This piece makes the end of a prosthetic finger curl as its knuckle bends. One runs on each side of the finger.

- Datum: the knuckle axle, finger straight; x toward the tip, z toward the back of the finger.
- Rear pin, fixed to the knuckle's base: (6, 6).
- Middle joint: (46, 8.4). Front pin, on the end part: 6.5 mm ahead of and 3.5 mm below that joint, in the end part's own frame.
- With the finger straight, the end part must stand bent by 17°.
- Both pins are 2.02 mm across.
- Room sideways: 1.3 mm, between the finger's housing and the cheeks that hold the pins.
- A soft sleeve leaves z = 1.6 to 9 free, from x = 9.5 to 38.
- Pull: 170 N with the finger closed. It should give a little under a knock.
- Sweat and grease; 900 a year.

At 17° the front pin lies at (51.2, 3.15), so the eyes must be 45.28 mm apart. The 1.3 mm gap allows 1.2 mm strip.

A straight bar would be stiff. Here a 1.6 mm wide bar arches by 1.3 mm between the eyes, so that a knock bends it as well as stretching it. The price is stress: 170 N give 90 MPa of pull and 170 N x 1.3 mm / 0.51 mm³ = 430 MPa of bending, 520 MPa in all. Hard-rolled 301 spring strip bears that and resists sweat.

The outline is laser-cut. The eyes are closed rings of 4.5 mm, so that the link can't spring off its pins, and blend into the bar with 2 mm radii. Their bores are drilled and reamed in a jig to 2.05 mm, since a cut edge is too rough for a joint with 0.03 mm of play.

CAD program (build123d, mm):

```python
"""Spring link. Origin: the centre of the rear eye, on one face of the strip; x runs to the front eye, y to the back of the finger."""

import math
from build123d import *

FIRST_L = 46
MIDDLE_Z = 8.4
MIDDLE_OPEN = 17
BASE_PIN, FORK_PIN = (6, 6), (6.5, -3.5)
LINK_T, LINK_W, LINK_ARCH, EYE_D, EYE_BORE, EYE_FILLET = 1.2, 1.6, 1.3, 4.5, 2.05, 2


def turned(point, angle):
    """A point (x, z) after the part of the finger that carries it has bent by that angle."""
    c, s = math.cos(math.radians(angle)), math.sin(math.radians(angle))
    return point[0] * c + point[1] * s, point[1] * c - point[0] * s


def link_ends(length, knuckle, middle):
    """Both link pins, seen from the drive housing."""
    x, z = turned(FORK_PIN, middle)
    return turned(BASE_PIN, -knuckle), (length + x, MIDDLE_Z + z)


def link_length(length):
    return math.dist(*link_ends(length, 0, MIDDLE_OPEN))


FROM_BASE = (Align.CENTER, Align.CENTER, Align.MIN)


def hole(at, along, d, depth, point=False):
    """A round hole in the piece being built; with point, it ends in a drill's cone."""
    with Locations(Plane(at, z_dir=along)):
        Cylinder(d / 2, depth, align=FROM_BASE, mode=Mode.SUBTRACT)
    if point:
        with Locations(Plane(at, z_dir=along).offset(depth)):
            Cone(d / 2, 0, 0.3 * d, align=FROM_BASE, mode=Mode.SUBTRACT)


def link_outline(length):
    """Two closed eyes, and between them a flat arch that lets the link spring."""
    span = link_length(length)
    with BuildSketch() as outline:
        SlotArc(Edge.make_three_point_arc((0, 0), (span / 2, LINK_ARCH), (span, 0)), LINK_W)
        with Locations((0, 0), (span, 0)):
            Circle(EYE_D / 2)
        fillet([v for v in outline.vertices() if 0.5 < v.X < span - 0.5 and abs(v.Y) > LINK_W / 4], EYE_FILLET)
    return outline.sketch


length = FIRST_L

with BuildPart() as link:
    extrude(link_outline(length), amount=LINK_T)
    for x in (0, link_length(length)):
        hole((x, 0, 0), (0, 0, 1), EYE_BORE, LINK_T)

result = link.part
```
